The shaft joins a frameless motor's magnet ring to a pinion, a holding brake and an encoder in a robot's wheel drive. Stations are in mm from the front bearing's outboard face, positive toward the encoder.

- Pinion: bore 10, 3 mm keyway, from −46.5 to −32.5; pitch diameter 28.75. The gear that it drives runs from −47.5 to −38.5.
- Front bearing 6001 (12 x 28 x 8): −8 to 0.
- Magnet ring: bore 40, from 4.5 to 18.5, bonded. The air gap round it is 0.6.
- Rear bearing 6000 (10 x 26 x 8): 24.5 to 32.5.
- Brake hub: bore 8, 2 mm keyway, 36 to 46.
- Encoder disc: bore 6, 67 to 73.
- Walls at −50.5 and 74.5 end the room.
- Torque 1 N m either way, 2,230 rpm, reversing all day. Gear grease at the pinion end.
- 400 a year.

Strength is easily met, so the bores of the bought units set most diameters. What matters is that the overhung pinion stays in mesh.

1 N m gives about 74 N on the teeth. They meet only from −46.5 to −38.5, so the load acts 38.5 mm from the front bearing's middle. I keep the shaft at 12 mm right up to the pinion. It then bends there by about 74 × 38.5² × 71 / (3 × 206,000 × 1,018) = 0.012 mm, and the stress at the bearing is about 17 MPa.

It is turned in one piece from 42CrMo4. Both bearing seats are ground in the same part, so they run true to each other. A 44 mm flange, 2 mm thick, stops the magnet ring endwise. The ring's seat is 39.96 mm, which leaves a film for the bond.

Shoulders of 16 and 14 mm locate the two bearings. The pinion butts against the step from 10 to 12 mm, and a circlip groove of 9.6 mm holds its other side. Two milled keyways carry the torque.

The model, in CadQuery:

```python
"""Rotor shaft, along z. The front bearing's outboard face lies at z = 153, and +z runs toward the encoder."""

import cadquery as cq

CASE_IN = 103
MOTOR_PINION = (106.5, 120.5)
MOTOR_FRONT = 153
STATOR_U = 159.5
STACK = 10
ROTOR_BORE = 40
SHIELD_IN = 177.5
BRAKE_U = 189
BRAKE_LEN = 29
ENCODER_U = BRAKE_U + BRAKE_LEN
KEYWAY = {2: (1.2, 1), 3: (1.8, 1.4), 4: (2.5, 1.8), 6: (3.5, 2.8)}  # DIN 6885: depth in the shaft and in the hub
ROTOR_KEYS = ((10, 3, 10, 113.5), (8, 2, 8, 194.5))
CIRCLIP = {10: (9.6, 1, 3.3, 1.8, 1.5, 2.4), 12: (11.5, 1, 3.3, 1.8, 1.7, 3.3), 20: (19, 1.2, 4, 2.6, 2, 3.6)}  # DIN 471: groove, thickness, lug, width, hole, gap
TIGHT, SLIP = 0.01, 0.02  # a bearing's m5 shaft or N7 bore; a keyed or bonded hub's seat. Other bores are H7


def stepped(steps, edge):
    """Radius and station of each corner of a turned outline; steps are (diameter, from, to). Outer corners are chamfered."""
    points = []
    for k, (d, z0, z1) in enumerate(steps):
        r = d / 2
        before, after = ((d - steps[j][0]) / 2 if 0 <= j < len(steps) else 9 for j in (k - 1, k + 1))
        lead, tail = (min(edge, 0.3 * rise) if rise > 0.1 else 0 for rise in (before, after))
        points += [(r - lead, z0), (r, z0 + lead)] if lead else [(r, z0)]
        points += [(r, z1 - tail), (r - tail, z1)] if tail else [(r, z1)]
    return points


def turned(outside, edge=0.5):
    """A solid piece turned about z."""
    axis = [(0, outside[-1][2]), (0, outside[0][1])]
    return cq.Workplane("XZ").polyline(stepped(outside, edge) + axis).close().revolve(360, (0, 0, 0), (0, 1, 0))


FORWARD = (1, 0, 0)
UPWARD = (0, 0, 1)


def groove(d, beside):
    """A circlip's groove that ends at the face of what it holds: diameter, from, to."""
    return (CIRCLIP[d][0], beside - CIRCLIP[d][1] - 0.1, beside)


ROTOR_U = STATOR_U - 2
ROTOR_SHAFT = [(10 - SLIP, CASE_IN + 0.8, MOTOR_PINION[1]), (12 + TIGHT, MOTOR_PINION[1], MOTOR_FRONT), (16, MOTOR_FRONT, ROTOR_U - 2), (44, ROTOR_U - 2, ROTOR_U), (ROTOR_BORE - 0.04, ROTOR_U, ROTOR_U + STACK + 4),
               (14, ROTOR_U + STACK + 4, SHIELD_IN), (10 + TIGHT, SHIELD_IN, BRAKE_U), (8 - SLIP, BRAKE_U, ENCODER_U), (6 - SLIP, ENCODER_U, ENCODER_U + 8)]


def key_seat(key):
    """The floor of a shaft's keyway; x runs along the shaft."""
    shaft, width, _, middle = key
    return cq.Plane(origin=(shaft / 2 - KEYWAY[width][0], 0, middle), xDir=UPWARD, normal=FORWARD)


grooves = [groove(10, MOTOR_PINION[0])]

part = turned(ROTOR_SHAFT)
for d, z0, z1 in grooves:
    part = part.cut(cq.Workplane("XY", origin=(0, 0, z0)).circle(d / 2 + 2).circle(d / 2).extrude(z1 - z0))
for key in ROTOR_KEYS:
    part = part.cut(cq.Workplane(key_seat(key)).slot2D(key[2], key[1]).extrude(key[1]))

result = part
```
